- A lime trim panel on the front of a toy robot's white boot.
- Datum: the boot's middle plane, the toy's fore-and-aft middle (forward positive), and the floor.
- The boot is made in two halves that close on the middle plane. Its front has a window 9.2 mm wide, from about 18 to 31.3 up. Its top and foot close in by 3.2° from the middle toward each side.
- The boot's surface there lies about 9 mm forward at the top of the window and 15.5 mm at its foot.
- Two 1.9 mm dowels cross the middle plane at (forward, up) 3.6, 23.5 and 7.6, 13.6. The posts round them leave a gap of 1.9 mm.
- The panel should stand slightly proud of the boot, and must stay on in a 900 mm drop and under a 67 N pull forward.
- 200,000 a year.

A separate panel gives the second colour without paint. Because the boot closes on its middle plane, the panel can be trapped there and needs no glue or screw of its own.

A web 1.8 mm thick runs back from the panel into the gap between the posts. It has an eye of 2.1 mm for each dowel, with at least 1.1 mm of plastic round it. A 67 N pull at the middle of the visible part, about 24.5 up, falls almost wholly on the upper dowel, at 23.5. Its eye then sees about 20 MPa of bearing pressure, roughly half of ABS's yield strength, so it holds.

The visible part is 9 mm wide, so it clears the window by 0.1 mm a side, and its top and foot follow the window's 3.2°. Its face follows the boot's own curve, 0.7 mm further out, which hides small errors of fit that a flush face would show. At the top it is about 2.6 mm thick.

The mould parts through the web, and the gate is on a hidden eye.

The part in CadQuery (millimetres):

```python
"""Shin panel. The pedal on the front of each boot, with a web that hangs on two of the leg's dowels."""

from math import cos, degrees, hypot, pi, radians, sin, tan
import cadquery as cq

DRAFT = 1.5
SHUT_OFF = 3.2
BOND = 0.05
DOWEL_D = 2
DOWEL_POST_D = 4.2
SOLE_TOP = 6.4
BOOT_TOP = 37
BOOT_LINE_Z = 30
BOOT = ((SOLE_TOP, 11, -21, 21.2, 2.4), (10.5, 11, -20, 20.7, 2.4), (13.7, 10.9, -18.8, 19.6, 2.3), (16.4, 10.8, -17.5, 17.6, 2.3),
        (18.3, 10.7, -16.5, 15, 2.2), (20, 10.6, -15.6, 12.1, 2.1), (23, 10.4, -13.9, 10.4, 2), (26.5, 10, -12, 9.9, 2),
        (BOOT_LINE_Z, 9.5, -10.3, 9.4, 2), (33.6, 8.6, -8.8, 8.6, 2), (BOOT_TOP, 7.1, -7.3, 7.2, 2))
SHIN_PANEL = ((7.2, 31.2), (8, 22), (10.3, 17.8), (14.2, 15.7), (18.5, 21.6), (16, 31.2))  # side view
SHIN_PANEL_W, SHIN_PANEL_OUT, SHIN_WEB_T = 9, 0.7, 1.8
LEG_DOWELS = ((3.6, 23.5), (7.6, 13.6), (-11, 13))  # the first two carry the shin panel


def slope(angle):
    return tan(radians(angle))


def boot_edge(z, half, heel, toe, full):
    """The +x half of the boot's section, from heel to toe."""
    turns = [radians(a) for a in (-72, -52, -32, -14, 0, 14, 32, 52, 72)]
    middle, long = (heel + toe) / 2, (toe - heel) / 2
    reach = [(abs(cos(t)) ** full + abs(sin(t)) ** full) ** (-1 / full) for t in turns]
    points = [(0, heel, z), *((half * r * cos(t), middle + long * r * sin(t), z) for t, r in zip(turns, reach)), (0, toe, z)]
    lean = slope(DRAFT)
    return cq.Edge.makeSpline([cq.Vector(*p) for p in points],
                              tangents=[cq.Vector(half, half * lean, 0) * (pi / 180), cq.Vector(-half, half * lean, 0) * (pi / 180)],
                              parameters=[-90, *(degrees(t) for t in turns), 90], scale=False)


def boot_section(z, half, heel, toe, full):
    edge = boot_edge(z, half, heel, toe, full)
    return cq.Wire.assembleEdges([edge, cq.Edge.makeLine(edge.endPoint(), edge.startPoint())])


def boot_skin(inset=0.0):
    """The +x half of the boot, inset under its skin."""
    rows = []
    for k, (z, half, heel, toe, full) in enumerate(BOOT):
        a, b = BOOT[max(k - 1, 0)], BOOT[min(k + 1, len(BOOT) - 1)]
        side, back, front = (inset * hypot(1, (b[i] - a[i]) / (b[0] - a[0])) for i in (1, 2, 3))
        rows.append(boot_section(z, half - side, heel + back, toe - front, full))
    return cq.Solid.makeLoft(rows)


def side_prism(points, x):
    """A side view (y, z) drawn out from the seam to x, and drafted."""
    return cq.Workplane("YZ").polyline(points).close().extrude(x, taper=SHUT_OFF)


upper, lower = LEG_DOWELS[:2]
web_profile = (
    cq.Sketch()
    .arc(upper, DOWEL_POST_D / 2 + 0.1, 0, 360)
    .arc(lower, DOWEL_POST_D / 2 + 0.1, 0, 360)
    .arc((8.4, 25.2), 0.5, 0, 360)
    .arc((12.6, 17.6), 0.5, 0, 360)
    .hull()
    .push([upper, lower])
    .circle(DOWEL_D / 2 + BOND, mode="s")
    .reset()
)
web = cq.Workplane("YZ").placeSketch(web_profile).extrude(SHIN_WEB_T / 2)

panel = (
    cq.Workplane(obj=boot_skin(-SHIN_PANEL_OUT))
    .intersect(side_prism(SHIN_PANEL, SHIN_PANEL_W / 2))
    .union(web)
    .mirror("YZ", union=True)
)

result = panel
```
